In our micro servo one gear must bring the drive down from above the motor to a deck beside it. It turns on a fixed 0.8 mm steel pin between thrust faces at z = 0 and z = 9.1.

Input: a nine-tooth pinion, module 0.14, tip radius 0.812 mm, 3.15 mm away, z = 8.25 to 9.2. Output: a 26-tooth wheel, module 0.18, tip radius 2.448 mm, also 3.15 mm away, z = 0.1 to 1.5. Both meshes have 20 degrees pressure angle, pinions shifted out and wheels in by 0.4 module, backlash taken off the wheels; yours at the input is 0.025 mm.

The motor, 8 mm across, stands 5.39 mm away up to z = 7.4, and its bracket reaches z = 8.15. Another 0.8 mm pin stands 3.15 mm away. Torque is 0.024 N m at stall, speed up to 3,550 rpm. Make 20,000 a year.

The input pair needs 45 teeth and the output pair 35, so this gear has a 36-tooth wheel at the top and a nine-tooth pinion at the foot, joined by a long shank.

Between the bracket and the upper thrust face there is room for a face of only 0.65 mm. The tooth force is 0.024 / 0.00252 = 9.5 N, which gives about 390 MPa at the root with a form factor of 0.27, as the backlash thins these teeth. The pinion's teeth take about as much: 0.024 / 0.00081 = 30 N over 1.4 mm of face, about 380 MPa with a form factor of 0.31. That calls for 16MnCr5, case-hardened. Wheel, shank and pinion are metal injection moulded as one, so there is no joint to slip.

The shank grows from 2.11 to 2.17 mm toward the wheel, as draft for the mould, and clears the motor by 0.3 mm. The wheel's tips pass the next pin by 0.15 mm.

The bore is reamed to 0.82 mm. Its 8.9 mm length keeps the gear upright despite 0.02 mm play. End play is 0.1 mm at each end.

CAD program (build123d, mm):

```python
"""Second gear. The lower thrust face, z = 0 in the brief, lies at z = 9 here."""

import math
from collections import namedtuple
from functools import cache
from build123d import *

DRAFT = 0.5
SEAT_ROOF = 18.1
PIN_PLAY = 0.02
END_PLAY = 0.1
LEAD_IN = 0.1
PRESS = 0.01
Stage = namedtuple("Stage", "module pinion wheel z face backlash")
STAGES = [Stage(0.14, 10, 28, 18.2, 1.2, 0.03), Stage(0.14, 9, 36, 17.3, 0.65, 0.025), Stage(0.18, 9, 26, 9.1, 1.4, 0.01), Stage(0.2, 9, 23, 10.75, 2.5, 0.008), Stage(0.3, 9, 24, 13.7, 3.0, 0.012)]
PRESSURE_ANGLE, SHIFT = 20, 0.4  # pinions shifted out, wheels in; the backlash comes off the wheels
PINION_ADDENDUM, TIP_ROOM, ROOT_ROUND = 0.9, 0.25, 0.55  # in modules: short enough for a tip land of 0.4, under the other gear's tips, least height of the round root
THIN_PIN_D = 0.8
THIN_BORE = THIN_PIN_D + PIN_PLAY
SECOND_HUB_D = 1.8
ON_FLOOR = (Align.CENTER, Align.CENTER, Align.MIN)


def polar(origin, distance, angle):
    return origin[0] + distance * math.cos(math.radians(angle)), origin[1] + distance * math.sin(math.radians(angle))


def tip_r(stage, wheel):
    return stage.module * (stage.wheel / 2 + 1 - SHIFT if wheel else stage.pinion / 2 + PINION_ADDENDUM + SHIFT)


def centres(stage):
    return stage.module * (stage.pinion + stage.wheel) / 2


def level(z):
    return Plane.XY.offset(z)


def post(at, d, z0, z1, mode=Mode.ADD):
    """An upright round boss or hole."""
    with Locations((*at, z0)):
        Cylinder(d / 2, z1 - z0, align=ON_FLOOR, mode=mode)


def lead_in(at, d, z, way, size=LEAD_IN):
    """Chamfers the mouth at z of a hole that runs up (way 1) or down (-1) from there."""
    with Locations(Plane((*at, z), z_dir=(0, 0, way))):
        Cone(d / 2 + size, d / 2 - size, 2 * size, align=ON_FLOOR, mode=Mode.SUBTRACT)


def bore(d, z0, z1, stock=0.0):
    """A gear's bore, with a lead-in at each end."""
    post((0, 0), d - 2 * stock, z0, z1, Mode.SUBTRACT)
    lead_in((0, 0), d, z0, 1)
    lead_in((0, 0), d, z1, -1)


@cache
def gear_teeth(stage, wheel):
    """Involute outline of a stage's wheel or pinion, with round roots and a tooth on +x."""
    m, count, shift, thinned = stage.module, *((stage.wheel, -SHIFT, stage.backlash) if wheel else (stage.pinion, SHIFT, 0))
    angle = math.radians(PRESSURE_ANGLE)
    base_r, top_r = m * count / 2 * math.cos(angle), tip_r(stage, wheel)
    root_r = centres(stage) - tip_r(stage, not wheel) - m * TIP_ROOM
    foot_r = max(base_r, root_r + m * ROOT_ROUND)
    flank = [foot_r + (top_r - foot_r) * f for f in (0, 0.05, 0.2, 0.45, 0.7, 1)]
    involute = lambda a: math.tan(a) - a
    half = lambda r: math.degrees((math.pi / 2 + 2 * shift * math.tan(angle) - thinned / m) / count + involute(angle) - involute(math.acos(min(base_r / r, 1))))
    at = lambda r, a: polar((0, 0), r, a)
    with BuildSketch(mode=Mode.PRIVATE) as teeth:
        with BuildLine():
            for k in range(count):
                mid, step = 360 * k / count, 360 / count
                for side in (-1, 1):
                    Spline(*[at(r, mid + side * half(r)) for r in flank])
                ThreePointArc(at(top_r, mid - half(top_r)), at(top_r, mid), at(top_r, mid + half(top_r)))
                ThreePointArc(at(foot_r, mid + half(foot_r)), at(root_r, mid + step / 2), at(foot_r, mid + step - half(foot_r)))
        make_face()
    return teeth.sketch


stock = 0.0

own, driven, high = STAGES[1], STAGES[2], SEAT_ROOF - END_PLAY
shank_z = STAGES[3].z
with BuildPart() as gear:
    extrude(level(driven.z) * gear_teeth(driven, wheel=False), shank_z - driven.z)
    with BuildSketch(level(shank_z)):
        Circle(tip_r(driven, wheel=False) + PRESS)
    extrude(amount=own.z - shank_z, taper=-DRAFT / 2)
    extrude(level(own.z) * gear_teeth(own, wheel=True), own.face)
    post((0, 0), SECOND_HUB_D, own.z, high)
    bore(THIN_BORE, driven.z, high, stock)

result = gear.part
```
